The fan's air leaves a window robot at both ends, and each end needs an outlet piece that fills an opening in the cover. Same part at both ends: 120,000 a year.

Datum is the robot's centre on the glass, z outward. The opening runs from y 79.5 (74.4 wide, R10) to y 115.6 (80.4 wide, R2.5), and your outside continues the cover's skin. In front of the opening the cover's end wall is notched 76 wide, down to z 58 in the middle. Cover bosses for 2.9 mm screws end at z 58, at (±45.5, 92).

The fan's duct comes in at y 79.5, 55 wide (x -27.2 to 28), z 59.6 to 69.6; its floor, 57 wide and 1.8 thick, runs on to y 97. Each outlet passes 2.5 l/s, and none may turn back into the body. A gear cover below reaches z 57.7 as far as y 82.4.

At the robot's lower end only, the safety rope's 3 mm pin lies along x; with x and y turned half round for that end, the pin ends at x 8.8, y 112.8, z 43.5. Keep it from sliding out toward +x. Spray mist, 5 to 50 °C.

The air has to get out past the cover's skin. The outlet is a slot under a lip, with a hollow in front of it that runs out over the robot's end. The slot is about 57 x 5.5 mm, so 2.5 l/s leaves at some 8 m/s.

I mould it in ABS with 1.8 mm walls. A slot across the draw would normally need a slide. Here the hollow's floor starts 1 mm outward of the lip's edge, and the two mould halves shut on each other there at 5°, so none is needed.

Cheeks beside the duct and beside the slot close the air room off from the body. They are 1.4 mm thick beside the duct. Those beside the slot run from y 95.1 to y 98, into the hollow's floor, which starts at y 97.5: if they ended at y 97, a slit 0.5 mm wide and 8 mm long would stay open at each side. The hollow leaves them 1.4 mm thick above its floor; below it they are 2.9 mm thick, and a faint sink may show there. The duct needs play to go in, so gaps of 0.4 to 1.5 mm stay round it and its floor, some 80 mm² in all. That is a quarter of the slot, and air would turn back through them. So I have soft foam stuck to the duct and to its floor's edges before the cover goes on, 1 mm thick, and 2 mm on the duct's -x side. The gaps squeeze it by a quarter or more, and it fills them. The inner edge is notched over the gear cover. Two ears, 3 mm thick, reach the cover's bosses. The seam to the opening is about 0.3 mm. A finger 1.5 mm thick at its root hangs down 0.7 mm beyond the pin's end and keeps it in its seat.

The part in CadQuery (millimetres):

```python
"""Exhaust insert."""

import math
import cadquery as cq

DRAFT = 0.7
CLEAR = 3.2
BOSS = 6
HALF_WIDTH, CORNER_Y, BOW_Y, CORNER_R, BOW_R = 120, 118.7, 124.5, 11.5, 2000
OUTLINE = [(HALF_WIDTH, -CORNER_Y, CORNER_R), (HALF_WIDTH, CORNER_Y, CORNER_R), (0, BOW_Y, BOW_R),
           (-HALF_WIDTH, CORNER_Y, CORNER_R), (-HALF_WIDTH, -CORNER_Y, CORNER_R), (0, -BOW_Y, BOW_R)]
SEAM_Z = 20.2
WALL = 2
SKIRT_Z, STEP_Z, STEP_IN, SIDE_DRAFT = 24.6, 26.7, 2.7, 1.5
BEVEL_SIDE, BEVEL_END, BEVEL_RISE = 3, 4.5, 1.25  # the bevel's foot under the wing, and its slope
WING_Z, WING_R = 62.2, 380
SPINE_END = 113
SPINE_CROWN = (87.5, 62.4)  # pairs hold in the middle and at the spine's ends
FACET_IN_X, FACET_IN_Z = (38.8, 52.6), (82, 59.4)
FACET_OUT_X, FACET_OUT_Z = (45.3, 63.5), (77.5, 57.4)
DISH_DEPTH, DISH_X, DISH_TURN_Y, DISH_END_Y, DISH_EDGE = 1.9, 82, 47, 72, 4
INSERT_Y, INSERT_FRONT, INSERT_Z, INSERT_WALL, SEAM = 79.5, 115.6, 55, 1.8, 0.25
INSERT = [(37.2, INSERT_Y, 10), (40.2, INSERT_FRONT, 2.5), (-40.2, INSERT_FRONT, 2.5), (-37.2, INSERT_Y, 10)]
LIP_Y, SCOOP_W, SCOOP_Z, MOUTH_W, MOUTH_TOP = 96.5, (72.6, 75.4), (61.5, 57.6), 57.2, 70
SILL_Y, SHUT_OFF = LIP_Y + 1, 5  # the scoop's floor starts a little outward of the lip's edge, so that the mould shuts at a slant
INSERT_SCREW = (45.5, 92)
PANEL_EAR_T = 3
CHEEK_T = 1.4  # walls at both sides of the slot, between which the fan's duct lies
BEYOND = 124
AXLE_Z = 24.5
FRAME_Y = 82.4
HOOD_DEPTH = 21.4
CASE_HIGH = 33.2
CASE_NOTCH, CASE_NOTCH_Z = [(42, 70, 0), (42, FRAME_Y + 0.8, 0), (-42, FRAME_Y + 0.8, 0), (-42, 70, 0)], AXLE_Z + CASE_HIGH + 0.8  # room for the case under the exhaust insert
ANCHOR_D = 3
ANCHOR_L = 16
ANCHOR_X = -7.2
ANCHOR_Y = 19
ANCHOR_Z = -9
SIDES = (1, -1)


def slope(degrees):
    return math.tan(math.radians(degrees))


def corners(plan):
    """Each corner of a plan: its place and radius, the ways in and on, the way outward and the angle turned."""
    spots = [cq.Vector(x, y, 0) for x, y, _ in plan]
    for k, (_, _, r) in enumerate(plan):
        come, go = (spots[k] - spots[k - 1]).normalized(), (spots[(k + 1) % len(plan)] - spots[k]).normalized()
        out = cq.Vector(come.y + go.y, -come.x - go.x, 0).normalized()
        yield spots[k], r, come, go, out, math.atan2(come.cross(go).z, come.dot(go))


def grown(plan, grow):
    return [(*(at + out * (grow / math.cos(turn / 2))).toTuple()[:2], max(r + math.copysign(1, turn) * grow, r / 2) if r else 0)
            for at, r, _, _, out, turn in corners(plan)]


def contour(plan, grow=0.0, z=0.0):
    """A plan as a wire with rounded corners, grown outward; z is a height, or a function of x and y."""
    rounds = []
    for at, r, come, go, out, turn in corners(grown(plan, grow)):
        reach = r * math.tan(abs(turn) / 2)
        rounds.append((at - come * reach, at - out * math.copysign(r / math.cos(turn / 2) - r, turn), at + go * reach))
    edges = []
    for k, (a, b, c) in enumerate(rounds):
        if plan[k][2]:
            edges.append(cq.Edge.makeThreePointArc(a, b, c))
        edges.append(cq.Edge.makeLine(c, rounds[(k + 1) % len(plan)][0]))
    if callable(z):
        return cq.Wire.assembleEdges([
            cq.Edge.makeSpline([cq.Vector(p.x, p.y, z(p.x, p.y)) for p in e.positions([k / 6 for k in range(7)])],
                               parameters=[float(k) for k in range(7)])
            for e in edges])
    return cq.Wire.assembleEdges(edges).moved(cq.Location(cq.Vector(0, 0, z)))


def stack(plan, *levels):
    """A solid with straight sides between levels (grow, z) of one plan."""
    return cq.Workplane(obj=cq.Solid.makeLoft([contour(plan, *level) for level in levels], True))


def drafted(plan, z0, z1, grow=0.0, draft=DRAFT):
    """A plan drawn from z0 to z1; it narrows on the way."""
    return stack(plan, (grow, z0), (grow - abs(z1 - z0) * slope(draft), z1))


def oblong(x0, x1, y0, y1, r=0.0):
    return [(x1, y0, r), (x1, y1, r), (x0, y1, r), (x0, y0, r)]


def wing(x):
    return WING_Z - WING_R + math.sqrt(WING_R ** 2 - x * x)


def ease(a, b, width):
    """The larger of two sizes, blended over width."""
    return (a + b + math.hypot(a - b, width)) / 2


def roof_section(y, wall):
    """Across the body at y: crown, facet, hollow flank, finger dish and wing, wall under the skin."""
    along = abs(y) / SPINE_END
    at = lambda pair, power=2: pair[0] + (pair[1] - pair[0]) * along ** power
    fade = min(max((DISH_END_Y - abs(y)) / 20, 0), 1)
    dish = DISH_DEPTH * fade * fade * (3 - 2 * fade)
    inner, outer, crown = cq.Vector(at(FACET_IN_X), 0, at(FACET_IN_Z)), cq.Vector(at(FACET_OUT_X), 0, at(FACET_OUT_Z)), at(SPINE_CROWN, 2.15)
    high = ease(outer.z - wing(outer.x) + dish, 0, 2)
    low = lambda x: cq.Vector(x, 0, wing(x) - dish)
    heel, toe = low(outer.x + 0.14 * high + 0.8), low(outer.x + 0.6 * high + 4)
    edge = ease(DISH_X - 0.85 * ease(abs(y) - DISH_TURN_Y, 0, 4), toe.x + DISH_EDGE + 2, 2)
    chain = [cq.Vector(inner.x / 2, 0, crown), inner, outer, heel, toe, low(edge - DISH_EDGE), low(edge - DISH_EDGE / 2)]
    normals = [cq.Vector((b - a).z, 0, (a - b).x).normalized() for a, b in zip(chain, chain[1:])]
    inner, outer, heel, toe, foot = (p + (m + n) * (wall / (1 + m.dot(n))) for p, m, n in zip(chain[1:], normals, normals[1:]))
    top = lambda x: cq.Vector(x, 0, wing(x) - wall * 1.03)
    sweep = [outer, outer + (heel - outer) * 0.7, toe + (heel - toe) * 0.7, toe]
    step = [foot, top(edge - DISH_EDGE / 2) - cq.Vector(0, 0, dish), top(edge - DISH_EDGE / 2), top(edge)]
    edges = [cq.Edge.makeThreePointArc(cq.Vector(-inner.x, y, inner.z), cq.Vector(0, y, crown - wall), cq.Vector(inner.x, y, inner.z))]
    for s in SIDES:
        put = lambda *points: [cq.Vector(s * p.x, y, p.z) for p in points]
        edges += [
            cq.Edge.makeLine(*put(inner, outer)),
            cq.Edge.makeBezier(put(*sweep)),
            cq.Edge.makeLine(*put(toe, foot)),
            cq.Edge.makeBezier(put(*step)),
            cq.Edge.makeThreePointArc(*put(top(edge), top(100), top(BEYOND))),
            cq.Edge.makeLine(*put(top(BEYOND), cq.Vector(BEYOND, 0, 0))),
        ]
    edges.append(cq.Edge.makeLine(cq.Vector(BEYOND, y, 0), cq.Vector(-BEYOND, y, 0)))
    return cq.Wire.assembleEdges(edges)


def roof(wall=0.0):
    return cq.Workplane(obj=cq.Solid.makeLoft([roof_section(y, wall) for y in range(-126, 127, 7)]))


def sides():
    """Skirt, step, side wall and bevel all round."""
    bevel = lambda x, y: wing(x) - BEVEL_SIDE - (BEVEL_END - BEVEL_SIDE) * min(max((abs(y) - 104) / 12, 0), 1)
    inset = STEP_IN + (wing(HALF_WIDTH / 2) - STEP_Z) * slope(SIDE_DRAFT) * 0.7
    return stack(OUTLINE, (0, SEAM_Z), (-0.12, SKIRT_Z), (-STEP_IN, STEP_Z),
                 (-inset, bevel), (-inset - 7, lambda x, y: bevel(x, y) + 7 * BEVEL_RISE), (-inset - 7.5, 100))


def skin():
    return sides().intersect(roof())


def scoop(drop=0.0):
    """The hollow in front of an exhaust slot; its back leans by the draft."""
    sections = [
        contour(oblong(-w / 2 - drop, w / 2 + drop, -drop, 30, 3 + drop)).moved(
            cq.Location(cq.Vector(0, y, z), cq.Vector(1, 0, 0), 90 + DRAFT))
        for y, w, z in zip((LIP_Y, BEYOND), SCOOP_W, SCOOP_Z)
    ]
    return cq.Workplane(obj=cq.Solid.makeLoft(sections, True))


def screw_ear(root_x, at, z):
    """A flat ear from root to a screw at its round end."""
    x, y = at
    return (
        cq.Workplane("XY", origin=(x, y, z))
        .circle(BOSS / 2 + 0.6)
        .extrude(PANEL_EAR_T)
        .union(
            cq.Workplane("XY", origin=(root_x, y, z))
            .box(x - root_x, BOSS + 1.2, PANEL_EAR_T, centered=(False, True, False))
        )
        .cut(cq.Workplane("XY", origin=(x, y, z)).circle(CLEAR / 2).extrude(PANEL_EAR_T))
    )


def behind_sill():
    return drafted(oblong(-50, 50, 70, SILL_Y + (SCOOP_Z[0] - 50) * slope(SHUT_OFF)), 50, 80, 0, SHUT_OFF)


def insert_mouth():
    """The way in for the fan's duct; soft foam on the duct fills the play."""
    return drafted(oblong(-MOUTH_W / 2, MOUTH_W / 2, 75, INSERT_Y + 3), 50, MOUTH_TOP, 0.2)


def slot_cheeks():
    """The walls beside the duct and beside the slot, between the air room and the inside of the body; they run into the scoop's floor, so that no slit stays open."""
    inner, front = MOUTH_W / 2 + 0.2, SILL_Y + 0.5
    beside_duct, beside_slot = (
        drafted(plan, INSERT_Z + 3.6, 80, 0, -0.5)
        for plan in (oblong(inner, inner + CHEEK_T, INSERT_Y, front), oblong(inner, 42, LIP_Y - CHEEK_T, front))
    )
    cheek = beside_duct.union(beside_slot)
    return cheek.union(cheek.mirror("YZ"))


def make_exhaust_insert():
    inside = drafted(INSERT, INSERT_Z - 1, 90, -SEAM - INSERT_WALL, 1)
    cheeks = slot_cheeks()
    air_room = inside.intersect(roof(WALL)).intersect(behind_sill()).cut(cheeks)  # air room under the lip
    under_scoop = (
        inside.intersect(cq.Workplane("XY", origin=(-50, LIP_Y, 50)).box(100, 130 - LIP_Y, 11, centered=False))
        .cut(scoop(INSERT_WALL))
        .cut(cheeks)
    )
    x, y = ANCHOR_X + ANCHOR_L + 0.6, FRAME_Y + HOOD_DEPTH - ANCHOR_Z  # a finger keeps the rope's pin in its seat
    finger = drafted(oblong(x, x + 1.5, y - 2, y + 2), 58, AXLE_Z + ANCHOR_Y - ANCHOR_D / 2, 0, 0.5)
    ear = screw_ear(37.4, INSERT_SCREW, INSERT_Z)
    return (
        drafted(INSERT, INSERT_Z, 90, -SEAM)
        .intersect(skin())
        .cut(scoop())
        .cut(air_room)
        .cut(under_scoop)
        .cut(insert_mouth())
        .cut(drafted(CASE_NOTCH, 50, CASE_NOTCH_Z))
        .union(finger)
        .union(ear)
        .union(ear.mirror("YZ"))
    )


result = make_exhaust_insert()
```
